- Carries two rubber racks over a robot's back and down to the floor behind it, as a ramp for a like robot.
- Datum: middle of rear axle; x forward, y left, z up, in mm. Floor at z −26.4.
- Posts: (−7, ±18), tops at z 33; (84, ±26), tops at z 32.5 with a 0.5 mm stiffening layer between. All take 2 mm screws.
- Racks: 30 wide, centred on y ±45, from x 125 back to the floor. Their last 50 mm must stay free to bend.
- When this robot itself climbs, it tilts nose up by as much as 35°, with its rear wheels still on the floor; the tail must give way and spring back.
- A climber's 20 mm wide nose, with a switch low on it, passes along the middle and dips toward the ramp.
- Load: 7 N on the level part.
- The robot may reach 134 behind the axle.
- Ten a year, and ten more for the upper robots.

The tail has to work as a spring, so the back is one thin sheet and not a rigid ramp. Clear PET, 0.5 mm thick, is laser cut and bent warm over a single form, which suits twenty sheets a year.

- The blank is 231 x 120 mm and reaches the outer edges of both racks.
- The form has a 47 mm radius and 45° of bend. Racks and floor spring the sheet open to 42°, as it lies here. Its end is then about 95 mm behind the axle, well inside the limit.
- Behind the crest it runs straight to the floor, under the racks' free ends.
- A 60 x 36 mm window with R5 corners opens the ramp between the racks, where the climber's low switch dips. It leaves 8 mm on each side of the nose and runs some way up into the crest.
- Four 2.4 mm holes take the screws, so the back comes off as one.

CAD program (build123d, mm):

```python
"""Leader backing."""

import math
from build123d import *

TRACK = 90  # of the wheels and of the racks
TEETH = 14
WHEEL_R = 27  # over the caps
CAP_D = 2.5  # half-round rubber cord
PITCH = 10.5
RACK_TEETH = 24
RACK_W = 30
RACK_FRONT = 125
BEND_X = -10  # where the tail leaves the level
TOE_L = 50  # left unbonded, so that the floor bends it in a wide arc, R150, in which the wheels still mesh
SLIP_T = 0.1
BACKING_T, BACKING_L, BACKING_FRONT = 0.5, 231, 115
FORM_R, FORM_SLOPE = 47, 45
LEADER_SLOPE = 42
RELIEF_AT, RELIEF_L, RELIEF_W, RELIEF_CORNER = 190, 60, 36, 5  # behind the rack's nose; a climber's low switch dips in here while its wheels press the toes flat and bow the ramp
POST_TOP = 33
REAR_POSTS, FRONT_POSTS = ([(x, -y), (x, y)] for x, y in ((-7, 18), (84, 26)))
M2_CLEAR = 2.4
TIP_R = WHEEL_R - CAP_D / 2
AXLE_Z = TIP_R * math.cos(math.pi / TEETH) + CAP_D / 2  # standing on two teeth
RACK_Z, RACK_L = POST_TOP + BACKING_T, RACK_TEETH * PITCH
BACKING_W, CREST_L = TRACK + RACK_W, FORM_R * math.radians(FORM_SLOPE)
POSTS = REAR_POSTS + FRONT_POSTS


def sin(degrees):
    return math.sin(math.radians(degrees))


def cos(degrees):
    return math.cos(math.radians(degrees))


def along(line, s, above=0):
    """x, z and slope at s behind the rack's nose, and so far above its underside."""
    x, z, slope = RACK_FRONT, RACK_Z, 0
    for length, turn in line:
        run = min(s, length)
        swing = turn * run / length
        chord = 2 * run / math.radians(swing) * sin(swing / 2) if swing else run
        x, z = x - chord * cos(slope + swing / 2), z - chord * sin(slope + swing / 2)
        slope, s = slope + swing, s - run
    return x - above * sin(slope), z + above * cos(slope), slope


def rack_line(slope, axle_z, pitch):
    """Level, crest, ramp and toe. The toe is bent up just so far that its tip lies on the floor."""
    level = RACK_FRONT - BEND_X
    bonded = [(level, 0), (CREST_L, slope), (RACK_L - level - CREST_L - TOE_L, 0)]
    least, most = 0, slope
    while most - least > 1e-6:
        turn = (least + most) / 2
        x, z, _ = along([*bonded, (TOE_L, -turn)], RACK_L, -SLIP_T)
        least, most = (turn, most) if axle_z + x * sin(pitch) + z * cos(pitch) < 0 else (least, turn)
    return [*bonded, (TOE_L, -most)]


def backing_line(line):
    """The backing follows level and crest, and runs straight on under the toe."""
    return [*line[:2], (RACK_L, 0)]


def course(line, start, end, height):
    """The straights and arcs from start to end, at a height over the line."""
    with BuildLine() as edges:
        reached = 0
        for length, turn in line:
            a, b, reached = max(start, reached), min(end, reached + length), reached + length
            first, middle, last = (along(line, s, height)[:2] for s in (a, (a + b) / 2, b))
            if turn:
                ThreePointArc(first, middle, last)
            else:
                Line(first, last)
    return edges.line


LEADER_LINE = rack_line(LEADER_SLOPE, AXLE_Z, 0)


def backing(rack_line):
    line, start = backing_line(rack_line), RACK_FRONT - BACKING_FRONT
    with BuildPart() as sheet:
        with BuildSketch(Plane.XZ):
            with BuildLine():
                add([course(line, start, start + BACKING_L, height) for height in (-BACKING_T, 0)])
                for end in (start, start + BACKING_L):
                    Line(along(line, end, -BACKING_T)[:2], along(line, end)[:2])
            make_face()
        extrude(amount=BACKING_W / 2, both=True)
        with Locations(*[(x, y, RACK_Z) for x, y in POSTS]):
            Hole(M2_CLEAR / 2, 2 * BACKING_T)
        x, z, slope = along(line, RELIEF_AT)
        with BuildSketch(Plane(Location((x, 0, z), (0, -slope, 0)))):
            RectangleRounded(RELIEF_L, RELIEF_W, RELIEF_CORNER)
        extrude(amount=RELIEF_L / 2, both=True, mode=Mode.SUBTRACT)  # right through, also where it runs up into the crest
    return sheet.part


result = backing(LEADER_LINE)
```
